A walking doll's right leg is a hollow shell in two halves. They are glued together, and the closed leg is then pushed up over a wooden plug and glued to it. This is the front, with the toes. Datum: the leg's upright axis and the sole.

- The leg is 154 mm tall and rigid, a bare child's leg, with the foot turned out 7 degrees.
- The joint with the back half runs on the axis at the thigh, 9.5 mm behind it at the shin and 7 mm in front of it at the sole.
- The back half has holes 3 mm wide and 4.5 deep: at 30 mm up, 9.5 behind, 9.4 inward and 4.2 outward; at 104 up, on the axis, 16.2 inward and 10.8 outward.
- The plug is 27.7 mm in diameter and reaches from 116 to 142 mm. A flat 11.85 mm from its axis faces squarely outward.
- Folded cloth needs 9 mm of free depth inside the top rim.
- The same cloth, 0.5 mm thick, lies round the outside from 143 mm up. A tape of 41.1 mm bore covers it, and is glued to the thigh from 135.5 mm up.
- Loads: 10 N standing; 10 N sideways on the foot.
- 1,500 a year.

Wood-flour bakelite, pressed hot and painted, gives a stiff shell with modelled toes straight from the mould. The mould draws forward, and the given joint is the leg's widest line, so the wall of about 2 mm has no undercut.

The plug is held by two ribs, not by the whole thigh, so only two narrow bands have to fit. They are bored 28 mm, at the plug's foot and near its top. Below the lower rib a ledge narrows to 24 mm and takes the standing load. Ten newtons sideways on the sole puts about 60 N on the lower rib and 50 N on the upper, small for bands 3 mm high.

The ribs carry a flat 12 mm from the axis, turned 7 degrees from the foot's own line. When it meets the plug's flat, the foot points outward by that angle without a gauge.

Four tapered pegs, 2.5 mm thick and 4 long, enter the back half with play for the glue. Above 142 mm the thigh is left open for the cloth.

The part in CadQuery (millimetres):

```python
"""Right leg front. The origin is at the sole's height on the doll's middle: the leg's axis stands at x = -26, and the toes point toward -y."""

import math
import cadquery as cq


def faired(rows, step, more=0):
    """Rows (z, x0, x1, y0, y1, n) on fair curves through the given ones; step may be a function of z."""
    gaps = [math.hypot(b[0] - a[0], max(abs(v - u) for u, v in zip(a[1:5], b[1:5]))) for a, b in zip(rows, rows[1:])]
    rates = [[(v - u) / h for u, v in zip(a, b)] for a, b, h in zip(rows, rows[1:], gaps)]
    slopes = [rates[0], *([(p * k + q * h) / (h + k) for p, q in zip(a, b)] for a, b, h, k in zip(rates, rates[1:], gaps, gaps[1:])), rates[-1]]
    run = [0]
    for a, b, h in zip(rows, rows[1:], gaps):
        run.append(run[-1] + h / (step((a[0] + b[0]) / 2) if callable(step) else step))
    count, out = round(run[-1]) + more, []
    for i in range(count + 1):
        at = run[-1] * i / count
        k = min(sum(start <= at for start in run) - 1, len(gaps) - 1)
        h, t = gaps[k], (at - run[k]) / (run[k + 1] - run[k])
        out.append([(1 + 2 * t) * (1 - t) ** 2 * a + t * (1 - t) ** 2 * h * p + t * t * (3 - 2 * t) * b + t * t * (t - 1) * h * q
                    for a, b, p, q in zip(rows[k], rows[k + 1], slopes[k], slopes[k + 1])])
    return out


def oval(row, angle):
    """The point of a section at an angle from its front. n: 2 an ellipse, 3 full; a seventh number is the y at which it is widest."""
    z, x0, x1, y0, y1, n, *seam = row
    s, c, middle = math.sin(angle), math.cos(angle), (y0 + y1) / 2
    r = (abs(s) ** n + abs(c) ** n) ** (-1 / n)
    return ((x0 + x1) / 2 + (x1 - x0) / 2 * r * s, middle - (y1 - y0) / 2 * r * c + (seam[0] - middle if seam else 0) * (1 - (r * c) ** 2), z)


def swell(marks, x, z):
    """Height of the modelling at x, z. A mark is (x, z, half width, half height, rise, bow): a soft mound, or a hollow if its rise is negative."""
    total = 0
    for mx, mz, wide, high, rise, bow in marks:
        u = (x - mx) / wide
        total += rise * math.exp(-u * u - ((z - mz - bow * min(u * u, 4)) / high) ** 2)
    return total


def skin(rows, step, count=20, front=(), crowd=0.0):
    """A smooth solid along z through rows, with its front modelled by marks; crowd draws the section's points to the front."""
    turns = [2 * math.pi * k / count - math.pi for k in range(count)]

    def point(row, turn):
        angle = turn - crowd * math.sin(turn)
        x, y, z = oval(row, angle)
        facing = max(math.tanh(3 * math.cos(angle)), 0)
        return cq.Vector(x, y - swell(front, x, z) * facing ** 2, z)

    for way, more in ((way, more) for way in (1, -1) for more in range(12)):  # a fair surface is cubic, and closes on itself
        rings = [[point(row, turn) for turn in turns] for row in faired(rows, step, more)]
        solid = cq.Solid.makeLoft([cq.Wire.assembleEdges([cq.Edge.makeSpline(ring, periodic=True, parameters=list(range(count + 1)))])
                                   for ring in rings[::way]])
        surface = next(face for face in solid.Faces() if face.geomType() == "BSPLINE")._geomAdaptor()
        if surface.VDegree() <= 3 and surface.IsUClosed():
            break
    return cq.Workplane(obj=solid)


def inset(rows, wall):
    """The rows of the room inside a wall."""
    out = []
    for k, r in enumerate(rows):
        a, b = rows[max(k - 1, 0)], rows[min(k + 1, len(rows) - 1)]
        out.append((r[0], *(r[i] + wall * math.hypot(1, (b[i] - a[i]) / (b[0] - a[0])) * (1 if i % 2 else -1) for i in range(1, 5)), *r[5:]))
    return out


def digit(joints):
    """A finger or toe along z through joints (z, x, y, radius), from its round tip to its root."""
    (z, x, y, r), (z1, x1, y1, _) = joints[:2]
    tip = [(z + (d := r * (1 - math.cos(a))), x + (x1 - x) * d / (z1 - z), y + (y1 - y) * d / (z1 - z), r * math.sin(a)) for a in (0.12, 0.55, 1.05, 1.5)]
    return skin([(z, x - r, x + r, y - r, y + r, 2) for z, x, y, r in tip + joints[1:]], 1.2, 10)


def turned(profile):
    """Revolves a profile of (radius, z) about z."""
    return cq.Workplane("XZ").polyline(profile).close().revolve(360, (0, 0, 0), (0, 1, 0))


DRAFT = 1
WALL = 2
PEG_D, PEG_L, LUG_R = 2.5, 4, 3


def rise(run, degrees):
    return run * math.tan(math.radians(degrees))


def front_of(seam, reach=120):
    """All that lies in front of a seam."""
    (y0, z0), (y1, z1) = seam[0], seam[-1]
    outline = [(y0, z0 - reach), *seam, (y1, z1 + reach), (-reach, z1 + reach), (-reach, z0 - reach)]
    return cq.Workplane("YZ").polyline(outline).close().extrude(reach)


def slab(low, high, draft=DRAFT, y=0.0, reach=70):
    """All between two heights on a seam at y. Away from the seam it thins by the draft; a rib, whose draft is negative, thickens."""
    lean = rise(reach, draft)
    outline = [(y, low), (y + reach, low + lean), (y + reach, high - lean), (y, high), (y - reach, high - lean), (y - reach, low + lean)]
    return cq.Workplane("YZ").polyline(outline).close().extrude(reach)


def post(at, radius, length=30):
    """A post through both halves, drafted away from the seam."""
    wide = radius + rise(length, DRAFT)
    profile = [(0, -length), (wide, -length), (radius, 0), (wide, length), (0, length)]
    return turned(profile).rotate((0, 0, 0), (1, 0, 0), -90).translate(at)


def pin(at):
    """A peg of the front half."""
    tip = PEG_D / 2 - rise(PEG_L + PEG_D, DRAFT)
    profile = [(0, -PEG_D), (PEG_D / 2, -PEG_D), (tip, PEG_L - 0.4), (tip - 0.4, PEG_L), (0, PEG_L)]
    return turned(profile).rotate((0, 0, 0), (1, 0, 0), -90).translate(at)


LEG_X = 26
LEG_TOP, CUFF_Z, CUFF_R, THIGH_R = 154, 143, 20, 20.5
TOE_OUT = 7
LEG = [(-1, 15.4, 34.4, -20, 18, 2.6, -7), (1.2, 12.8, 37.1, -23, 22, 2.7, -7), (4, 12.1, 37.8, -24.5, 23.4, 2.7, -7), (7.2, 12.2, 37, -22.2, 23.6, 2.6, -6), (10.5, 12.6, 35.5, -17, 23.2, 2.5, -3.5),
       (14.5, 12.6, 34, -9.8, 22.4, 2.3, 1.5), (19.5, 12.6, 33.4, -3.8, 21.4, 2.2, 6.5), (26, 12.4, 33.6, -2, 21, 2.1, 9.5), (34, 12, 35.4, -2.6, 21.4, 2.1, 9.5), (44, 11.3, 38.3, -4.6, 22.8, 2.1, 9),
       (55, 10.6, 40.6, -7.2, 24.2, 2.1, 8.5), (66, 10, 41.8, -9.6, 24.2, 2.1, 7.3), (77, 9.4, 41.5, -11.6, 22, 2.1, 5.2), (88, 7.6, 39.8, -14.6, 18, 2.1, 1.7), (98, 6.2, 40, -17.6, 16, 2.15, 0),
       (110, 5.2, 42, -19.4, 17.2, 2.15, 0), (122, 5.3, 44.4, -20.2, 19.2, 2.1, 0), (130, 5.4, 45.9, -20.5, 20.2, 2.05, 0),
       *[(z, LEG_X - r, LEG_X + r, -r, r, 2, 0) for z, r in ((137, THIGH_R), (CUFF_Z, CUFF_R), (149, CUFF_R), (LEG_TOP + 1, CUFF_R))]]
LEG_ROOM = [(1, 19, 31, -13, 14, 2.4, -7), (3, 16.2, 33.8, -17.4, 18.4, 2.5, -7), (5, 14.6, 35.2, -20, 20.8, 2.6, -7), (7.6, 14.5, 34.6, -18, 21.4, 2.6, -6), *inset(LEG, WALL)[4:],
            (LEG_TOP + 30, *inset(LEG, WALL)[-1][1:])]
LEG_PEGS = [(16.6, 9.5, 30), (30.2, 9.5, 30), (9.8, 0, 104), (36.8, 0, 104)]
KNEE = [(23, 98, 10, 8, 2.2, 0), (23, 88, 10, 3.4, -1, 5), (23, 108, 10, 3, -0.4, -2), (24.5, 60, 4, 22, 0.7, 0)]
TOES = [[(-33.2, 16.6, 4.5, 3.5), (-26.5, 16.8, 4.7, 4), (-20, 17.2, 5.1, 4.6), (-13, 17.8, 5.6, 5.1), (-6, 19.5, 6, 4.5)],  # y, x, height, radius
        [(-32.6, 22.1, 3.9, 2.9), (-26.5, 22.1, 4.3, 3.5), (-20, 22, 5.1, 4.5), (-13, 22, 6.2, 5.6), (-6, 22, 6.5, 5)],
        [(-31, 26.5, 3.8, 2.8), (-25, 26.4, 4.2, 3.4), (-19, 26.1, 5, 4.3), (-12.5, 25.8, 6, 5.4), (-6, 25, 6.5, 5)],
        [(-28.6, 30.8, 3.7, 2.7), (-23, 30.6, 4, 3.2), (-17.5, 30.2, 4.7, 4), (-11.5, 29.6, 5.4, 4.8), (-5, 28, 6, 4.5)],
        [(-25.2, 34.5, 3.8, 2.4), (-20.8, 34.4, 3.9, 2.8), (-16.5, 34, 4.2, 3.3), (-11.5, 33.5, 4.5, 3.6), (-4, 31.5, 5, 3.5)]]
PLUG_D = 28
PLUG_L = 26
PLUG_TOP = 142
PLUG_FLAT = 12
PLUG_LEAD = 0.8
LEG_RIB = 3


def leg_form():
    form = (
        skin(LEG, lambda z: min(1.6 + z / 20, 3.2), 32, front=KNEE, crowd=0.25)
        .cut(slab(-10, 0, -DRAFT, LEG[0][6]))
        .cut(slab(LEG_TOP, LEG_TOP + 10, -DRAFT))
    )
    for joints in TOES:
        toe = digit([(y, x, -high, r) for y, x, high, r in joints])
        form = form.union(toe.rotate((0, 0, 0), (1, 0, 0), -90))
    return form


def leg_room():
    seat = PLUG_TOP - PLUG_L
    socket = turned([(0, seat - 4), (PLUG_D / 2 - 2, seat - 4), (PLUG_D / 2 - 2, seat - 0.1), (PLUG_D / 2, seat + 0.1), (PLUG_D / 2, PLUG_TOP - PLUG_LEAD),
                     (PLUG_D / 2 + 2 * PLUG_LEAD, PLUG_TOP + PLUG_LEAD), (0, PLUG_TOP + PLUG_LEAD)])
    key = (
        cq.Workplane("XY")
        .box(PLUG_D, PLUG_D, PLUG_L + 10, centered=(False, True, False))
        .translate((PLUG_FLAT, 0, seat - 5))
        .rotate((0, 0, 0), (0, 0, 1), -TOE_OUT)
    )
    bed = socket.rotate((0, 0, 0), (0, 0, 1), 90).cut(key)
    room = (
        skin(LEG_ROOM, lambda z: min(2 + z / 20, 4), 20, front=KNEE[:2])
        .cut(slab(-10, WALL, -DRAFT, LEG[0][6]))
        .cut(slab(seat - WALL, seat + LEG_RIB, -DRAFT))
        .cut(slab(PLUG_TOP - LEG_RIB - PLUG_LEAD, PLUG_TOP, -DRAFT))
        .union(bed.translate((LEG_X, 0, 0)))
    )
    for peg in LEG_PEGS:
        room = room.cut(post(peg, LUG_R))
    return room


# The seam runs where the leg is widest
seam = [(row[6], row[0]) for row in LEG[1:]]
half = leg_form().intersect(front_of(seam), clean=False).cut(leg_room(), clean=False)
for peg in LEG_PEGS:
    half = half.union(pin(peg), clean=False)

result = half.mirror("YZ")
```
